A hand-turned lifting screw hangs from a crossbar, and this part carries it there. The crossbar is a rectangular tube 50 mm high with 5 mm walls, bored 45 mm H7 through both walls on the screw's axis, with a 0.5 mm chamfer at the top. The screw's journal is 20 mm in diameter. It hangs by two round nuts, 32 mm across, on a thrust ball bearing of 20 x 35 x 10 mm, whose top should be level with the crossbar's top. The load is 1,400 N, always downward. An M8 clamp stud enters through the tube's rear wall at half its height and must press on the journal. Above the crossbar, other nuts leave a radius of 35 mm free. Forty are needed a year, for dusty halls.

The load has to pass from a 35 mm bearing into a thin-walled tube, and the clamp's side push has to be held as well. A loose washer on the top wall would do the first only. So I turn a sleeve that is pressed through both walls, 45.08 mm in a 45 mm bore, with a 2 mm taper at its lower end to start it.

A collar 54 mm across and 2.5 mm high rests on the top wall. Outside the bore's chamfer, 46 mm across, it bears on about 630 mm², so 1,400 N makes 2.2 MPa, and it clears the nuts around it. The bearing's pocket is 35.2 mm wide and starts 10 mm below the tube's top; its rim also surrounds the lower round nut. Below it the bore is 20.5 mm, free of the journal. The M8 thread runs radially through the 12 mm wall at half height. Free-cutting steel turns and taps cleanly, and zinc plating protects it.

The part in build123d (millimetres):

```python
"""Thrust seat. z = 0 is level with the crossbar's underside, and y points to its rear."""

from typing import NamedTuple
from build123d import *

RIGHT = (1, 0, 0)
BACK = (0, 1, 0)
FRONT = (0, -1, 0)
UP = (0, 0, 1)
DOWN = (0, 0, -1)
PITCH = {3: 0.5, 4: 0.7, 5: 0.8, 6: 1, 8: 1.25, 10: 1.5, 12: 1.75}
LEAD_IN = 0.5  # chamfer at the mouth of each H7 bore
CROSSBAR_H = 50
SEAT_D = 45
SEAT_BORE = 20.5


def at(x=0, y=0, z=0, up=UP, along=None):
    """The place whose z axis is up and whose x axis is along."""
    return Plane((x, y, z), x_dir=along or (BACK if up[0] else RIGHT), z_dir=up).location


class Bore(NamedTuple):
    """A round hole from its mouth along way. A tapped one has its thread's size as tap and its core as d."""
    mouth: tuple
    way: tuple
    d: float
    depth: float
    blind: bool = False
    tap: float = 0
    pitch: float = 0
    thread: float = 0
    counterbore: tuple = (0, 0)
    countersink: float = 0
    fit: bool = False


def tapped(m, depth, points, way=DOWN, blind=False, pitch=0):
    pitch = pitch or PITCH[m]
    return [Bore(p, way, round(m - pitch + 0.01, 1), depth + 2.5 * pitch * blind, blind, m, pitch, depth) for p in points]


def spun(profile):
    """The solid that a list of (radius, z) sweeps round the z axis."""
    return Solid.revolve(Face(Wire.make_polygon([(r, 0, z) for r, z in profile])), 360, Axis.Z)


def drill(bores):
    """Cuts holes in the part that is being built."""
    cutters = []
    for b in bores:
        r = b.d / 2
        if b.tap:
            wall = [(b.tap / 2, 0), (b.tap / 2, b.thread)] + [(r, b.thread), (r, b.depth)] * b.blind
        elif b.countersink:
            wall = [(b.countersink / 2, 0), (r, b.countersink / 2 - r), (r, b.depth)]
        elif b.counterbore[1]:
            wall = [(b.counterbore[0] / 2, 0), (b.counterbore[0] / 2, b.counterbore[1]), (r, b.counterbore[1]), (r, b.depth)]
        elif b.fit:
            wall = [(r + LEAD_IN, 0), (r, LEAD_IN), (r, b.depth)]
        else:
            wall = [(r, 0), (r, b.depth)]
        cutters.append(at(*b.mouth, up=b.way) * spun([(0, 0), *wall, (0, b.depth + 0.3 * b.d * b.blind)]))
    add(cutters, mode=Mode.SUBTRACT)


def outline(corners):
    """A sketch through (x, y) or (x, y, corner radius)."""
    points = [c[:2] for c in corners]
    clockwise = sum(a[0] * b[1] - b[0] * a[1] for a, b in zip(points, points[1:] + points[:1])) < 0
    with BuildSketch() as shape:
        Polygon(*(points[::-1] if clockwise else points), align=None)
        for x, y, r in (c for c in corners if len(c) > 2 and c[2]):
            fillet(shape.vertices().sort_by_distance((x, y, 0))[0], r)
    return shape.sketch


def turn(profile):
    revolve(Plane.XZ * outline(profile), Axis.Z)


CLAMP_TAP = tapped(8, 14, [(0, SEAT_D / 2 + 0.1, CROSSBAR_H / 2)], FRONT)
THRUST_SEAT = [(SEAT_BORE / 2, 0), (SEAT_D / 2 - 1, 0), (SEAT_D / 2 + 0.04, 2), (SEAT_D / 2 + 0.04, CROSSBAR_H), (27, CROSSBAR_H), (27, CROSSBAR_H + 2.5),
               (18.1, CROSSBAR_H + 2.5), (17.6, CROSSBAR_H + 2), (17.6, CROSSBAR_H - 10), (SEAT_BORE / 2, CROSSBAR_H - 10)]
profile = THRUST_SEAT
holes = CLAMP_TAP

with BuildPart() as piece:
    turn(profile)
    if holes:
        drill(holes)

result = piece.part
```
